Two hoses bring air from the suction pads of a vacuum lifter. This piece joins them into one line to the water separator.

- Datum: the end face where the line leaves, through a G3/8 nipple on the level centreline. The nipple's thread is 9 mm long.
- Two quick couplings with G3/8 threads, 9 mm long, point straight down. Their bore is 7.2 mm and their sleeves are 25 mm thick. Gloved fingers pull the sleeves, so leave 20 mm between them.
- A steel tab, 4.76 mm thick, holds the far end from above. It rests on a flat 15 mm above the centreline, and its M6 x 12 screw enters 103 mm from the datum face.
- The joined passage must not throttle the two couplings.
- Vacuum down to -0.85 bar, damp air, outdoor use.
- 150 a year.

Everything meets at right angles, so a square bar with drilled passages does it without a casting. I saw 112 mm from 30 mm bar of 6061-T6; its faces serve as they come. Bare, the alloy stands up to damp air.

A gallery of 11 mm runs 84 mm in from the datum face. Its 95 mm2 exceed the 81 mm2 of two 7.2 mm couplings, so it doesn't throttle them. It is drilled from one end only and needs no plug.

The couplings sit 34 and 84 mm from the datum. At 50 mm pitch, 25 mm stay free between the sleeves. Their tapping holes break into the gallery from below. All three G3/8 threads are 10.5 mm deep for the 9 mm fittings, with 6.7 mm of wall beside them.

The M6 hole is blind and keeps more than 8 mm from the nearest air passage, so the screw can't cause a leak.

The part in CadQuery (millimetres):

```python
"""Manifold."""

import cadquery as cq

THREADS = {"M6": (6, 5), "G3/8": (16.662, 15.5)}
SEPARATOR_X = 67
SEPARATOR_HEAD = 68
NIPPLE_HEX = 15
MANIFOLD_LENGTH = 112
MANIFOLD_SIDE = 30
COUPLING_X = (-66, -16)
MANIFOLD_SCREW_X = -85
MANIFOLD_END = SEPARATOR_X - SEPARATOR_HEAD / 2 - NIPPLE_HEX

Z = (0, 0, 1)
NEG_X = (-1, 0, 0)
NEG_Z = (0, 0, -1)


def rod(mouth, way, d, depth):
    return cq.Workplane(cq.Plane(origin=mouth, normal=way)).circle(d / 2).extrude(depth)


def drilled(mouth, way, d, depth):
    tip = cq.Vector(*mouth) + cq.Vector(*way) * depth
    cone = cq.Solid.makeCone(d / 2, 0, 0.3 * d, tip, cq.Vector(*way))
    return rod(mouth, way, d, depth).union(cq.Workplane(obj=cone))


def tapped(mouth, way, thread, thread_depth, depth):
    major, drill = THREADS[thread]
    return drilled(mouth, way, drill, depth).union(rod(mouth, way, major, thread_depth))


result = (
    cq.Workplane("XY")
    .box(MANIFOLD_LENGTH, MANIFOLD_SIDE, MANIFOLD_SIDE)
    .translate((-MANIFOLD_LENGTH / 2, 0, 0))
    .cut(tapped((0, 0, 0), NEG_X, "G3/8", 10.5, 13))
    .cut(drilled((0, 0, 0), NEG_X, 11, MANIFOLD_END - COUPLING_X[0]))
)
for x in COUPLING_X:
    result = result.cut(tapped((x - MANIFOLD_END, 0, -MANIFOLD_SIDE / 2), Z, "G3/8", 10.5, 14))
result = result.cut(tapped((MANIFOLD_SCREW_X - MANIFOLD_END, 0, MANIFOLD_SIDE / 2), NEG_Z, "M6", 13, 17))
```
